A robot's upper arm needs a shell round its roll drive, as the main half of a two-part housing; two are needed a year. Take the roll axis as datum, with heights from the shoulder's axis. The shell is held on a flat metal tongue 50 mm from the axis, with M3 threads 18 mm either side of centre at height 95. The drive's housing is 86 mm across and ends at 201.5 mm; its plugs begin at 58 mm. A 96 mm round hub turns above 202.5 mm. The removable half meets this one in a plane 38 mm from the axis, opposite the tongue. It takes two 2.9 mm tapping screws at 49 mm either side and height 145, driven from this half's side. Cables coil round the outside and rub on it as the arm rolls.

Two pieces a year don't justify a mould, and the slanted screw wells would complicate one. The shell is printed in PA12 with a 2.5 mm wall, 2.2 mm on the neck's slopes, which is tough enough for rubbing cables.

It is a 110 mm square with cut corners up to a height of 164 mm. From there it draws in to a round neck of 102 mm at 201 mm. The neck's 97 mm opening matches the 96 mm hub, with a 1.5 mm gap below it.

A thickened pad, 52 × 20 mm, reaches in to the tongue, so the two M3 screws clamp 5 mm of solid plastic.

The wells for the other half's screws lean outward by 25°. They break out through the side wall, where a driver can reach them. Each screw head bears on 3.5 mm of plastic. Left plain, each well's outer lip would run out to a 25° knife edge on the side wall, where it could cut into the rubbing cables. So each well opens into a mouth 7 mm wide, cut square to the wall, which ends the lip where it is 1 mm thick. The mouth's edges are rounded by 0.5 mm. At its shallow end the mouth is 1 mm deep, which leaves 1.5 mm of wall.

The part in OpenSCAD (millimetres):

```openscad
// Arm cover.

$fn = 96;
eps = 0.01;

M3_CLEAR = 3.4;
M3_SINK_D = 6.2;
SHELL = 2.5;  // wall of the printed covers
ARM_Y = -80;
SHOULDER_BAND_Y = [-52, -30];
ARM_W = 110;
ARM_CORNER = 12;
ARM_COVER_Z = [58, 158, 201];
ARM_NECK_D = 102;
ARM_SEAM_Y = -38;
ARM_LID_SCREW_X = 49;
ARM_LID_SCREW_Z = 145;
ARM_LID_SCREW_LEAN = 25;
ARM_LID_GRIP = 3.5;
// the slanted wells' mouths: thickness of the lip, width, rounding
ARM_WELL_LIP = 1;
ARM_WELL_W = 7;
ARM_WELL_ROUND = 0.5;

ARM_COVER_SCREW_X = 18;
ARM_COVER_SCREW_Z = 95;
tongue = SHOULDER_BAND_Y[1] - ARM_Y;

module both_sides() {
    children();
    mirror([1, 0, 0]) children();
}

// Places children on the right lid screw, with z along its axis.
module at_lid_screw() {
    translate([ARM_LID_SCREW_X, ARM_SEAM_Y, ARM_LID_SCREW_Z])
        rotate([-90, 0, -ARM_LID_SCREW_LEAN])
            children();
}

// The upper arm's square with cut corners.
module arm_section(width) {
    corner = ARM_CORNER - (ARM_W - width) * 0.3;
    hull() {
        square([width, width - 2 * corner], center = true);
        square([width - 2 * corner, width], center = true);
    }
}

// Square below, then drawn in to a round neck; over lengthens both ends.
module arm_skin(inset, over = 0) {
    low = ARM_COVER_Z[0] - over;
    knee = ARM_COVER_Z[1];
    top = ARM_COVER_Z[2];
    widest = ARM_W * 1.32 / 2 - inset;
    shoulder = ARM_W / 2 - inset + 3;
    neck = ARM_NECK_D / 2 - inset;
    intersection() {
        translate([0, 0, low])
            linear_extrude(top + over - low)
                arm_section(ARM_W - 2 * inset);
        rotate_extrude($fn = 360)
            polygon([
                [0, low],
                [widest, low],
                [widest, knee],
                [shoulder, top - 12],
                [neck - over * (shoulder - neck) / 12, top + over],
                [0, top + over]
            ]);
    }
}

// The arm's shell beyond the seam, with the bosses of the lid's slanted screws.
module arm_shell() {
    intersection() {
        difference() {
            arm_skin(0);
            difference() {
                arm_skin(SHELL, eps);
                both_sides()
                    at_lid_screw()
                        translate([0, 0, -8]) cylinder(d = 10, h = 32);
            }
        }
        translate([-ARM_W, ARM_SEAM_Y, 0])
            cube([2 * ARM_W, ARM_W - ARM_SEAM_Y, 305]);
    }
}

// A slot along x, sunk from z = 0, with a rounded rim.
module rounded_slot(length, width, depth, rim) {
    reach = (length - width) / 2;
    profile = [
        [0, -depth],
        [width / 2, -depth],
        for (a = [180:-6:90])
            [width / 2 + rim + rim * cos(a), -rim + rim * sin(a)],
        [width / 2 + rim, eps],
        [0, eps]
    ];
    for (x = [-reach, reach])
        translate([x, 0, 0]) rotate_extrude() polygon(profile);
    rotate([90, 0, 90])
        linear_extrude(2 * reach, center = true) {
            polygon(profile);
            mirror([1, 0]) polygon(profile);
        }
}

// Opens a slanted well square to the side wall, from the well's axis outward, so that its lip ends blunt.
module well_mouth() {
    wall = ARM_W / 2;
    floor_x = wall - ARM_WELL_LIP;
    half = M3_SINK_D / 2 / sin(ARM_LID_SCREW_LEAN);
    // where the well's axis passes them
    floor_y = ARM_SEAM_Y + (floor_x - ARM_LID_SCREW_X) / tan(ARM_LID_SCREW_LEAN);
    wall_y = ARM_SEAM_Y + (wall - ARM_LID_SCREW_X) / tan(ARM_LID_SCREW_LEAN);
    start = floor_y - half;
    end = wall_y + half + ARM_WELL_LIP;
    intersection() {
        translate([0, 0, ARM_LID_SCREW_Z])
            linear_extrude(2 * ARM_WELL_W, center = true)
                polygon([
                    [ARM_LID_SCREW_X, ARM_SEAM_Y],
                    [wall + 1, ARM_SEAM_Y],
                    [wall + 1, 0],
                    [floor_x, 0],
                    [floor_x, floor_y]
                ]);
        // the cables rub on the rim
        translate([wall, (start + end) / 2, ARM_LID_SCREW_Z])
            rotate([90, 0, 90])
                rounded_slot(end - start, ARM_WELL_W, wall / 2, ARM_WELL_ROUND);
    }
}

module lid_screw_well() {
    at_lid_screw() {
        translate([0, 0, -2]) cylinder(d = M3_CLEAR, h = 42);
        translate([0, 0, ARM_LID_GRIP]) cylinder(d = M3_SINK_D, h = 40 - ARM_LID_GRIP);
    }
}

difference() {
    union() {
        arm_shell();
        translate([-26, tongue, 85])
            cube([52, ARM_W / 2 - 1 - tongue, 20]);
    }
    both_sides() {
        translate([ARM_COVER_SCREW_X, tongue - eps, ARM_COVER_SCREW_Z])
            rotate([-90, 0, 0])
                cylinder(d = M3_CLEAR, h = ARM_W / 2 - tongue + 2 * eps);
        lid_screw_well();
        well_mouth();
    }
}
```
